Six battery packs, 8.4 kg together, stand upright in two rows of three on the floor of a rover's equipment box, and need a base that keeps them in place on 20° side slopes. The packs' block is 188 mm along the rover and 225 mm across. From its centre, four 12 mm posts that carry the hold-down bars stand 101 mm fore and aft and 56.5 mm to each side, on M6 screws that come up through the box floor; a soft pad and a heating mat, 186 × 223 mm and 6 mm thick together when squeezed, lie under the packs. Other units leave 130 mm free in every direction from the centre. Three a year.

Fore and aft, the posts already stand 1 mm from the packs, so only the left and right sides need walls. The tray is therefore a simple channel: one 2 mm 5052 sheet, laser cut and bent twice.

It measures 232 × 232 mm. Between its sides are 228 mm, which leaves the packs 1.5 mm on each side. The sides rise to 40 mm and so overlap the packs by 32 mm, plenty for the 28 N that 8.4 kg brings sideways on 20°.

The flat between the bends is 224 mm wide, so the 223 mm pad and mat lie level. Four 6.6 mm holes let the posts' own screws clamp the tray to the floor, with no fasteners of its own.

Two windows of 174 × 72 mm, one under each row, take out 135 g and leave a rim and a 41 mm middle bar to carry the pad.

CAD program (OpenSCAD, mm):

```openscad
// Battery tray. Under the six packs

$fn = 96;

CLEAR_6 = 6.6;  // clearance hole
SHEET_T = 2;
BEND_R = 2;
WINDOW_R = 4;
BEND_OUT = BEND_R + SHEET_T;
POST_D = 12;
BATTERY = [62, 112, 127];
BATTERY_GAP = 1;
BATTERY_POSTS = [
    for (j = [-1, 1], i = [-1, 1])
        [i * (1.5 * BATTERY[0] + 2 * BATTERY_GAP + POST_D / 2), j * (BATTERY[1] + BATTERY_GAP) / 2]
];
TRAY_L = 232;
TRAY_W = 232;
TRAY_H = 40;
PAD_WINDOW = [174, 72];
PAD_WINDOWS = [for (i = [0, 2]) [0, BATTERY_POSTS[i][1]]];
eps = 0.01;

// A rectangle standing on y = 0 with its two lower corners rounded.
module trough(width, height, r) {
    hull() {
        for (side = [-1, 1])
            translate([side * (width / 2 - r), r])
                circle(r);
        translate([-width / 2, r])
            square([width, height - r]);
    }
}

// A sheet on z = 0 with both long edges bent up.
module channel(length, width, height) {
    rotate([90, 0, 90])
        linear_extrude(length, center = true)
            difference() {
                trough(width, height, BEND_OUT);
                translate([0, SHEET_T])
                    trough(width - 2 * SHEET_T, height - SHEET_T + eps, BEND_R);
            }
}

module rounded_rectangle(size, r) {
    offset(r)
        square([size[0] - 2 * r, size[1] - 2 * r], center = true);
}

difference() {
    channel(TRAY_L, TRAY_W, TRAY_H);
    translate([0, 0, -eps])
        linear_extrude(SHEET_T + 2 * eps) {
            for (at = BATTERY_POSTS)
                translate(at)
                    circle(d = CLEAR_6);
            for (at = PAD_WINDOWS)
                translate(at)
                    rounded_rectangle(PAD_WINDOW, WINDOW_R);
        }
}
```
